In the base of a driverless robot, eight columns stand on a 2.5 mm steel shelf and carry a 12 mm aluminium plate, whose underside is 120.5 mm above the shelf and which bears the cabinet and the arm. Over each column's axis the plate has a 9 mm hole with an 18 mm, 90° countersink, and it must lift off for service while the columns stay behind. The worst column sees about 600 N down or 200 N up, indoors, and 800 are needed a year.

The column has to set a height, carry a small load and hold a screw from above. A length of 20 mm round steel bar, sawn to 120.5 mm, does all three without turning. Its foot is welded to the steel shelf, so it stays put when the plate comes off.

The plate's hole and countersink suit an M8 screw. A 25 mm screw passes 12 mm of plate and reaches 13 mm into the column, so the thread is 16 mm deep, and the drill goes two pitches deeper to clear the tap. The 20 mm diameter leaves 6 mm of steel round the thread and a broad ring for the plate to rest on. Stress doesn't matter: 600 N on the 264 mm² beside the thread is 2.3 MPa. The thread is made in a jig after welding, so that all eight match the plate.

The part in build123d (millimetres):

```python
"""Pillar."""

from build123d import *

BAND_Z = 197
BASE_TOP = 332
SHELF_T = 2.5
TOP_PLATE_T = 12
SHELF_TOP = BAND_Z + SHELF_T
TOP_PLATE_Z = BASE_TOP - TOP_PLATE_T
PILLAR_D = 20
PITCH = {2: 0.4, 2.5: 0.45, 3: 0.5, 4: 0.7, 5: 0.8, 6: 1.0, 8: 1.25, 10: 1.5, 12: 1.75}
UPRIGHT = (Align.CENTER, Align.CENTER, Align.MIN)


def polygon(points, plane=Plane.XY):
    """A face through the points; a third number breaks that corner with a 45 degree chamfer."""
    corners = []
    for before, here, after in zip(points[-1:] + points[:-1], points, points[1:] + points[:1]):
        p = Vector(here[:2])
        corners += [p + (Vector(q[:2]) - p).normalized() * here[2] for q in (before, after)] if len(here) > 2 else [p]
    if sum(a.X * b.Y - b.X * a.Y for a, b in zip(corners, corners[1:] + corners[:1])) < 0:
        corners.reverse()
    return plane * Face(Wire.make_polygon(corners))


def half_section(points):
    """The face to revolve about z, from (diameter, z) or (diameter, z, chamfer)."""
    return polygon([(p[0] / 2, *p[1:]) for p in points], Plane.XZ)


def tapped(places, m, depth, blind=False):
    """Metric coarse threads down each place's -z; a blind one is drilled two pitches deeper."""
    core, floor = m - PITCH[m], -depth - 2 * PITCH[m]
    bottom = [(core, -depth), (core, floor), (0, floor)] if blind else [(0, -depth)]
    tool = Solid.revolve(half_section([(0, 0), (m, 0), (m, -depth), *bottom]), 360, Axis.Z)
    add([tool.moved(p) for p in places], mode=Mode.SUBTRACT)


PILLAR_H = TOP_PLATE_Z - SHELF_TOP

with BuildPart() as pillar:
    Cylinder(PILLAR_D / 2, PILLAR_H, align=UPRIGHT)
    tapped([Pos(0, 0, PILLAR_H)], 8, 16, blind=True)

result = pillar.part
```
